In a robot's wrist hinge, a flanged cap enters the fork's far ear with a 50 sleeve and presses on the second of two taper roller bearings; this part goes between the cap's flange and the ear, and decides how hard the cap presses. The flange is 104 across, with six M6 screws evenly spaced on an 86 circle, and the gap is measured at assembly with the bearings snug, between 1 and 2. The hinge carries about 7 kN across its axis, its surroundings are dusty, and the yearly need is 120.

The bearings want a slight squeeze, and castings, bearings and pin all add their own scatter. Measuring the gap and grinding one cheap leaf to suit is easier than holding every length tight. The leaf is ground to the gap less 0.05, so the screws pull the cap 0.05 past snug and then clamp metal to metal.

It is one ring of mild steel, 104 outside like the flange, so the flange is supported beyond its screws and can't dish. The 51 hole clears the sleeve by 0.5 all round. Six 6.6 holes let the M6 screws through and keep the ring in place. The leaf is drawn as fitted, 1.5 thick, about the middle of its range. A blank of that thickness won't do: a gap of 2 needs a leaf of 1.95, so it would be 0.45 too thin, and the screws would overload the bearings. So the blank is laser-cut from 2.5 sheet, which leaves 0.55 to take off even then, and is ground on both faces to measure and oiled.

The part in CadQuery (millimetres):

```python
"""Wrist shim."""

import math
import cadquery as cq


def polar(r, angle):
    return r * math.cos(math.radians(angle)), r * math.sin(math.radians(angle))


def ring(pcd, count, start=0):
    return [polar(pcd / 2, start + 360 * k / count) for k in range(count)]


SHIM = 1.5  # as fitted, about the middle of its range; the blank is cut from 2.5 sheet and ground to measure
CLEAR = {3: 3.4, 4: 4.5, 5: 5.5, 6: 6.6, 8: 9, 10: 11, 12: 13.5, 16: 17.5, 20: 22}
MEDIUM = dict(
    bore=40, outer=68, wide=19, collar=50, seal=8, cap=104, screw=6, screws=ring(86, 6, 30)
)  # ISO 355 32008

roller = MEDIUM

result = (
    cq.Workplane("XY")
    .circle(roller["cap"] / 2)
    .circle(roller["collar"] / 2 + 0.5)
    .pushPoints(roller["screws"])
    .circle(CLEAR[roller["screw"]] / 2)
    .extrude(SHIM)
)
```
